A three-phase winding in star needs one common point. This piece makes it at the rear end of the stator, once per motor, 2,000 times a year.

Take the motor's axis as origin and the first coil's centre line as x. The tails to be joined are flat copper, 1.4 mm thick along x and 8 mm wide, at x = 67.7, y = -13.3, and the same turned by 30° and by 120°. Two coils in between, at 60° and 90°, have live tails that reach out to radius 70.6. Half-ring conductors of other phases run inside radius 61, the nearest 2 mm in front; its ear round the live tail at 90° reaches out to radius 74.1. Resin covers the place out to radius 86.

Each phase brings 52 A, 130 A in peaks. The joints are brazed.

Inside the tails the link would lie only 2 mm behind another phase's conductor for a quarter turn, so it runs outside them. Its band lies between radius 74 and 82 and spans 120°, with 3.4 mm to the two live tails that it passes and 4 mm of resin outside. It still comes within 2 mm of that conductor at one place, the corner of the ear at 90°, where resin fills the gap.

Three ears reach inward from the band, each with a 1.6 × 8.2 mm slot that drops over its tail with 0.1 mm of play for the braze. As the slots lie in the ears, the band keeps its full section past the middle joint.

That section is 8 × 1.5 = 12 mm² of copper, 4.3 A/mm² at 52 A, a little under the coils' own wire. With 2,000 a year and an odd outline, a laser cuts it from sheet without a die, and tumbling rounds the edges so that none points sharply at a neighbour.

CAD program (CadQuery, mm):

```python
"""Star link."""

from math import asin, cos, radians, sin
import cadquery as cq

SLOTS = 12
SLOT_STEP = 360 / SLOTS
TOOTH_W = 17
FILM = 0.5
WIRE_W = 8
WIRE_T = 1.4
COIL_FROM = 67
COIL_PLAY = 0.3
COIL_R = TOOTH_W / 2 + FILM + COIL_PLAY + WIRE_W / 2  # centre line of a coil's nose
LINK_T = 1.5
LINK_PLAY = 0.1
LINK_RIM = 3.2
STAR_BAND = (74, 82)
STAR_COILS = (6, 7, 10)
INNER_END = (COIL_FROM + WIRE_T / 2, -COIL_R)  # where a coil's tails stand, its tooth lying on x


def polar(radius, angle):
    return radius * cos(angle), radius * sin(angle)


def make_link(band, tail, teeth):
    """A copper arc with a slotted ear over the tail of each of the teeth that it joins."""
    (inner, outer), (x, y) = band, tail
    reach = WIRE_T / 2 + LINK_PLAY + LINK_RIM
    middle = (inner + outer) / 2
    start = asin(y / middle)
    end = start + radians(teeth[-1] * SLOT_STEP)
    halfway = (start + end) / 2
    low, high = min(x - reach, middle - 1), max(x + reach, middle - 1)

    arc = (
        cq.Workplane("XY")
        .moveTo(*polar(outer, start))
        .threePointArc(polar(outer, halfway), polar(outer, end))
        .tangentArcPoint(polar(inner, end), relative=False)
        .threePointArc(polar(inner, halfway), polar(inner, start))
        .tangentArcPoint(polar(outer, start), relative=False)
        .close()
        .extrude(LINK_T)
    )
    ear = (
        cq.Workplane("XY")
        .moveTo((low + high) / 2, y)
        .rect(high - low, WIRE_W + 2 * (LINK_PLAY + LINK_RIM))
        .extrude(LINK_T)
        .edges("|Z")
        .fillet(2)
    )
    slot = (
        cq.Workplane("XY")
        .moveTo(x, y)
        .rect(WIRE_T + 2 * LINK_PLAY, WIRE_W + 2 * LINK_PLAY)
        .extrude(LINK_T)
    )
    ear = ear.cut(slot)

    body = arc
    for tooth in teeth:
        body = body.union(ear.rotate((0, 0, 0), (0, 0, 1), tooth * SLOT_STEP))
    return body


link = make_link(STAR_BAND, INNER_END, [k - STAR_COILS[0] for k in STAR_COILS])

result = link
```
